Please design the board that splits a spraying drone's battery supply between six motors, the pump and the power module of the electronics. It lies in a dry hexagonal well, 126 mm across flats, on four bosses 41 mm from the centre at 60, 120, 240 and 300 degrees, for M3 screws.

Measured from the same centre, a connector barrel of 16 mm diameter rises past the board's level at (0, 58). Two battery leads with 11 mm sleeves come up at (±11, −57). Each ends in a lug on an M6 terminal with 25 pins, 1 mm square, in a 5 x 5 field at 2.54 mm pitch.

Each motor has an XT60 socket, with pins 7.2 mm apart, facing between two arms: 30, 90, 150 degrees and so on. The pump, 1.5 A, and the power module, 1 A, each have a 5 A fuse and an XT30 socket with pins 5 mm apart, centred at (−11, 17) and (11, 17). The supply is 44.4 V, 75 A in hover and 330 A for seconds; one motor peaks at 55 A. We build 4,000 a year.

The connector barrel sets the size. Its near side is 50 mm from the centre, so a disc of 96 mm leaves 2 mm there and clears the lead sleeves by more than 4 mm.

FR4 laminate, 2.4 mm thick, gives a stiff base for heavy copper and passes four 3.2 mm screw holes. The six sockets lie on a 36 mm radius, with their 4.5 mm pin holes in line with the centre, spread evenly round the board.

The battery terminals sit near the middle, at (±11, −7), inside that ring. Their 25 pins share 330 A at about 13 A each. A 1 mm square pin measures 1.41 mm across corners, so the holes are 1.6 mm. The outline is routed and the holes drilled as on any circuit board.

The two XT30 sockets have their four pin holes at (±8.5, 17) and (±13.5, 17); without them the pump and the electronics would have no supply. They are drawn at 1.8 mm, for the thin pins of the socket's board version. Check that diameter against the data sheet of the socket you buy before the boards are drilled. The two fuses are surface-mounted and need no holes.

CAD program (FreeCAD, mm):

```python
"""Distribution board."""

import math
import FreeCAD as App
import Part
from FreeCAD import Vector

BOTH = (1, -1)
ARMS = 6
BOARD_T = 2.4
BOARD_D = 96
BOARD_SCREW_R = 41
BOARD_SCREW_ANGLES = (60, 120, 240, 300)
PLUG_R, PLUG_ANGLE, PLUG_PINS = 36, 30, 7.2  # XT60, each between two arms
TERMINAL_AT = (11, -7)
TERMINAL_PINS, TERMINAL_PITCH, TERMINAL_HOLE = 5, 2.54, 1.6  # a square field
SMALL_PLUG_AT, SMALL_PINS, SMALL_HOLE = (11, 17), 5, 1.8  # XT30, for the pump and the power module; check the hole against the socket's data sheet


def polar(r, angle, z=0):
    return Vector(r * math.cos(math.radians(angle)), r * math.sin(math.radians(angle)), z)


ROUND = [360 / ARMS * k for k in range(ARMS)]
GRID = [(i - (TERMINAL_PINS - 1) / 2) * TERMINAL_PITCH for i in range(TERMINAL_PINS)]

holes = [Part.makeCylinder(1.6, BOARD_T, polar(BOARD_SCREW_R, a)) for a in BOARD_SCREW_ANGLES]
for turn in ROUND:
    for s in BOTH:
        holes.append(Part.makeCylinder(2.25, BOARD_T, polar(PLUG_R + s * PLUG_PINS / 2, PLUG_ANGLE + turn)))
for s in BOTH:
    for x in GRID:
        for y in GRID:
            holes.append(Part.makeCylinder(TERMINAL_HOLE / 2, BOARD_T, Vector(s * TERMINAL_AT[0] + x, TERMINAL_AT[1] + y, 0)))
    for t in BOTH:
        holes.append(Part.makeCylinder(SMALL_HOLE / 2, BOARD_T, Vector(s * SMALL_PLUG_AT[0] + t * SMALL_PINS / 2, SMALL_PLUG_AT[1], 0)))

board = Part.makeCylinder(BOARD_D / 2, BOARD_T).cut(holes)

result = board
Part.show(result)
```
